Spindle for a toy's propeller gear. Measured up from the lower end of a fixed bronze bush, the bush's 1.5 mm bore runs from 0 to 5 mm. The gear sits above it with a blind bore of 1.41 mm, from 5.15 to 9.7 mm, and must turn with the spindle. The gear goes on first, then the free end drops through the bush, and a DIN 6799 1.2 clip, 0.3 mm thick, is pushed on just below. The clip takes 0.29 N of lift. The teeth push sideways with about 0.5 N, 7.5 mm up, at up to 9,300 rpm, with no oil but what the bush holds. Yearly need: 800,000.

Wear decides here, not strength. The side force acts 2.5 mm above the bush, and 0.5 × 2.5 / 0.31 mm³ is only 4 MPa in bending. So the shaft is 420 stainless, which can be hardened, and is ground to 1.46 mm for 0.04 mm of clearance in the bush.

It has no head, because the plain end must pass through the bush after the gear is on. It is cut from wire and pointed with 0.2 mm chamfers at both ends. The knurl that grips the gear is rolled, and is called up as a process step.

The clip's groove is 1.2 mm across and 0.34 mm wide, also rolled. Its upper edge lies 0.15 mm below the bush, which gives the rotor end float. At 11 mm the shaft fills the gear's bore and leaves 0.8 mm below the groove to back the clip.

CAD program (build123d, mm):

```python
"""Rotor shaft. It stands on z = 0, which lies 1.3 mm below the bush's lower end; BUSH_Z and SHAFT_Z are heights in the whole toy."""

from build123d import *

BUSH_BORE = 1.5
BUSH_Z = 23.7
END_FLOAT = 0.15
SHAFT_D = BUSH_BORE - 0.04
SHAFT_L = 11
SHAFT_CHAMFER = 0.2
SHAFT_Z = 22.4
GROOVE_D = 1.2
GROOVE_W = 0.34
GROOVE_TOP = BUSH_Z - END_FLOAT
LOW = (Align.CENTER, Align.CENTER, Align.MIN)

with BuildPart() as shaft:  # its plain end goes through the bush; the knurl stays in the gear
    Cylinder(SHAFT_D / 2, SHAFT_L, align=LOW)
    chamfer(shaft.edges().filter_by(GeomType.CIRCLE), SHAFT_CHAMFER)
    with BuildSketch(Plane.XY.offset(GROOVE_TOP - SHAFT_Z)):
        Circle(SHAFT_D)
        Circle(GROOVE_D / 2, mode=Mode.SUBTRACT)
    extrude(amount=-GROOVE_W, mode=Mode.SUBTRACT)

result = shaft.part
```
